A robotic mower charges through two contacts on its flank, which sprung contacts of the dock touch at every return. This part is one of them.

- Dock: 21 V, up to 3 A; it needs a flat face of at least 70 × 20 mm.
- Seat: a flat plastic pad, 79 × 27 mm with corners of 7. Datum is the middle of its face. The contact is glued to it.
- Beyond the pad's ends the carrier has two slots, 1.2 × 8.4 mm, with centres 83.4 mm apart on the long axis. The carrier's inner side lies 4 mm behind the pad's face, and 9 mm behind it the room ends.
- A crimped socket brings the lead from inside, onto a flat tab.
- Rain, grass juice and rubbing.
- 60,000 a year.

The contact and its terminal can be one piece: a strip of brass C260, 0.61 thick, stamped and bent in a progressive die, then nickel-plated against tarnish. There is no joint between face and terminal to corrode.

The face is 80 × 26 with corners of 7, which leaves 0.5 of the pad bare along each side and exceeds the dock's 70 × 20. At each end a tab 8 wide runs out 2 mm and bends down into its slot. Because only the tab is bent, the face stays flat and its corners stay round.

The tabs reach 7.5 behind the pad's face. That leaves 3.5 inside the carrier, and 1.5 to the end of the room. The crimped socket doesn't fit: a common one needs a tab of 6.3 × 0.8, about 8 long, and the whole room is only 5 deep. So the lead is soldered on instead: 6 mm of its stripped end, laid across the tab's width. This departs from the brief, and the lead's designer is asked for a stripped end in place of the socket. The last 3 mm of both tabs are tinned over the nickel before the plate is seated, so that the joint is quick and spares the plastic; the slots leave 1.2 − 0.61 = 0.59 for the tin. A dab of neutral-cure silicone covers the joint against rain that comes in through the slot. The tabs' section of 8 × 0.61 = 4.9 mm² is ample for 3 A. Two equal tabs locate both ends, and either can take the lead.

The part in FreeCAD (millimetres):

```python
"""Charging plate. Its tabs point down, through the carrier's slots, and either can take the lead, which is soldered on: their last 3 mm are tinned."""

import FreeCAD as App
import Part
from FreeCAD import Vector

PLATE_L = 84
PLATE_W = 26
PLATE_R = 7
PLATE_T = 0.61
PLATE_TAB = 8
PLATE_LEG = 7.5


def arch(half, top, r):
    """A block as wide as the tabs, from their ends up to top, with its two upper edges rounded."""
    box = Part.makeBox(2 * half, PLATE_TAB, top + PLATE_LEG, Vector(-half, -PLATE_TAB / 2, -PLATE_LEG))
    edges = [e for e in box.Edges if e.CenterOfMass.z > top - 1e-6 and abs(e.CenterOfMass.x) > half - 1e-6]
    return box.makeFillet(r, edges)


half, r = PLATE_L / 2, PLATE_T

plate = Part.makeBox(PLATE_L - 4, PLATE_W, PLATE_T, Vector(2 - half, -PLATE_W / 2, 0))
plate = plate.makeFillet(PLATE_R, [e for e in plate.Edges if e.BoundBox.ZLength > PLATE_T / 2])

bent = arch(half, r, 2 * r).cut(arch(half - r, 0, r))

result = plate.fuse(bent).removeSplitter()
Part.show(result)
```
